- Front and sides of the removable cover of a driverless truck, 120 a year, knocked now and then.
- Datum: centreline x, cover's front face y, floor z.
- It slides on from the front over chassis sides at x ±355, on 3 mm spacers.
- Each side: M6 at (y 125, z 178) and (478, 415); sensor screws M5 at y 98 and 170, z 139, with a 16 mm lead hole at y 134.
- A cross beam sticks out of both sides from y 450 back, up to z 385.
- A 45° console starts at z 900 in front; the roof is at 1,200.
- A door of 461 x 534 is centred at x 0, z 548.
- A charging recess, 370 wide about x 60, reaches from below up to z 262.
- A scanner at x -182, y 67 looks out forward between z 54 and 94. Its display, 22 wide, faces forward behind the cover at z 146 to 164.
- Room: 760 wide, 25 off the floor.

Front and sides come from one sheet, so there is no corner seam to weld and grind. It is 2 mm DC01, laser-cut with all its openings, then rolled to 70 mm radius at the two front corners. Outside it is 720 wide, which leaves the 3 mm for the spacers.

The chassis is welded and will not be exact. All side fixings get 9 mm holes, so the shell floats 1.5 mm around its M6 screws.

The notches for the cross beam start at y 446 and are open to the rear, so the shell slides straight off. The lower edge is at 30 along the sides and at 100 in front, above the scanner's view. A slot runs from there up to z 180, in front of the scanner's display. It is centred on the display at x -182 and is 26 wide, which leaves 2 mm on each side, so that the display can be read from in front. A slot 20 wide at x -160 would miss the display by 1 mm and show only the scanner's housing.

The door opening leaves 2.5 mm all round. Only 16.5 mm of sheet remains between it and the charging recess. That strip is weak until the recess's box is welded behind it.

CAD program (FreeCAD, mm):

```python
"""Cabinet wall."""

import math
import FreeCAD as App
import Part
from FreeCAD import Vector

SIDES = (-1, 1)
SKIN = 2
CAB_W, CAB_D, CAB_H, CAB_R = 720, 500, 1200, 70
BROW, CONSOLE_BEND = 900, 10  # the console rises from the brow at 45 degrees
SKIRT_Z, FRONT_SKIRT_Z, SKIRT_Y = 30, 100, 74
DOOR_W = 461
DOOR_H = 534
DOOR_Z = 548
DOOR_GAP = 2.5
POCKET_X = 60
POCKET_W = 370
POCKET_TOP = 262
SLOT_X, SLOT_W, SLOT_TOP = -182, 26, 180  # shows the scanner's display, which is 22 wide
CAB_SCREWS = [(125, 178), (478, 415)]  # y, z in each side
CAB_UNDER = CAB_H - SKIN
CAB_HOLE = 9
FEELER_Y = 134
FEELER_Z = 139
FEELER_SCREWS = 72
SIDE_SCREWS = CAB_SCREWS + [(FEELER_Y + s * FEELER_SCREWS / 2, FEELER_Z) for s in SIDES]
RIG_Y = 450
RIG_TOP = 385


def block(x, y, z):
    """A box between the given bounds."""
    return Part.makeBox(x[1] - x[0], y[1] - y[0], z[1] - z[0], Vector(x[0], y[0], z[0]))


def rod(d, span, y, z):
    """A cylinder along X."""
    return Part.makeCylinder(d / 2, span[1] - span[0], Vector(span[0], y, z), Vector(1, 0, 0))


def about(size, centre=0):
    return centre - size / 2, centre + size / 2


def panel(x, z, r):
    """A cutter through the front between the given bounds, with round corners."""
    box = block(x, (-1, SKIN + 1), z)
    return box.makeFillet(r, [e for e in box.Edges if e.BoundBox.YLength > SKIN])


def side_wall():
    """The flat wall at +x, behind the round corner."""
    x = half - SKIN
    bend_y = CAB_UNDER - BROW + under
    t = CONSOLE_BEND * math.tan(math.pi / 8)
    start = Vector(x, bend_y - t / math.sqrt(2), CAB_UNDER - t / math.sqrt(2))
    middle = Vector(
        x,
        bend_y + t - CONSOLE_BEND * math.sin(math.pi / 8),
        CAB_UNDER - CONSOLE_BEND + CONSOLE_BEND * math.cos(math.pi / 8),
    )
    end = Vector(x, bend_y + t, CAB_UNDER)
    low_front = Vector(x, CAB_R, SKIRT_Z)
    slope_foot = Vector(x, CAB_R, brow + CAB_R)
    low_back = Vector(x, CAB_D, SKIRT_Z)
    high_back = Vector(x, CAB_D, CAB_UNDER)
    wire = Part.Wire([
        Part.makePolygon([end, high_back, low_back, low_front, slope_foot, start]),
        Part.Arc(start, middle, end).toShape(),
    ] if False else [
        Part.LineSegment(low_front, slope_foot).toShape(),
        Part.LineSegment(slope_foot, start).toShape(),
        Part.Arc(start, middle, end).toShape(),
        Part.LineSegment(end, high_back).toShape(),
        Part.LineSegment(high_back, low_back).toShape(),
        Part.LineSegment(low_back, low_front).toShape(),
    ])
    return Part.Face(wire).extrude(Vector(SKIN, 0, 0))


def corner_wall():
    """The round corner at +x; its top edge is level across the skin."""
    cx, inner, d = half - CAB_R, CAB_R - SKIN, math.sqrt(0.5)

    def at(r, u, v):
        return Vector(cx + r * u, CAB_R - r * v, SKIRT_Z)

    wire = Part.Wire([
        Part.Arc(at(CAB_R, 0, 1), at(CAB_R, d, d), at(CAB_R, 1, 0)).toShape(),
        Part.LineSegment(at(CAB_R, 1, 0), at(inner, 1, 0)).toShape(),
        Part.Arc(at(inner, 1, 0), at(inner, d, d), at(inner, 0, 1)).toShape(),
        Part.LineSegment(at(inner, 0, 1), at(CAB_R, 0, 1)).toShape(),
    ])
    wall = Part.Face(wire).extrude(Vector(0, 0, brow + CAB_R + 20 - SKIRT_Z))

    centre = Vector(cx, CAB_R, brow + CAB_R)
    rims = []
    for r in (CAB_R - 10, CAB_R + 10):
        ellipse = Part.Ellipse(centre + Vector(0, -r, -CAB_R), centre + Vector(r, 0, 0), centre)
        rims.append(Part.ArcOfEllipse(ellipse, -0.1, math.pi / 2 + 0.1).toShape())
    above = Part.makeRuledSurface(*rims).extrude(Vector(0, 0, 200))
    return wall.cut(above)


half, under = CAB_W / 2, SKIN * math.sqrt(2)
brow = BROW - under

front = block((-half + CAB_R, half - CAB_R), (0, SKIN), (SKIRT_Z, brow))
walls = []
for wall in (side_wall(), corner_wall()):
    walls += [wall, wall.mirror(Vector(0, 0, 0), Vector(1, 0, 0))]
p = front.multiFuse(walls).removeSplitter()

cutters = [
    block(about(CAB_W + 2), (-1, SKIRT_Y), (0, FRONT_SKIRT_Z)),
    block(about(CAB_W + 2), (RIG_Y - 4, CAB_D + 1), (0, RIG_TOP + 2)),
    block(about(POCKET_W, POCKET_X), (-1, SKIN + 1), (0, POCKET_TOP)),
    panel(about(DOOR_W + 2 * DOOR_GAP), about(DOOR_H + 2 * DOOR_GAP, DOOR_Z), 2),
    panel(about(SLOT_W, SLOT_X), (0, SLOT_TOP), 6),
]
cutters += [rod(CAB_HOLE, about(CAB_W + 2), y, z) for y, z in SIDE_SCREWS]
cutters.append(rod(16, about(CAB_W + 2), FEELER_Y, FEELER_Z))
for cutter in cutters:
    p = p.cut(cutter)

result = p.removeSplitter()
Part.show(result)
```
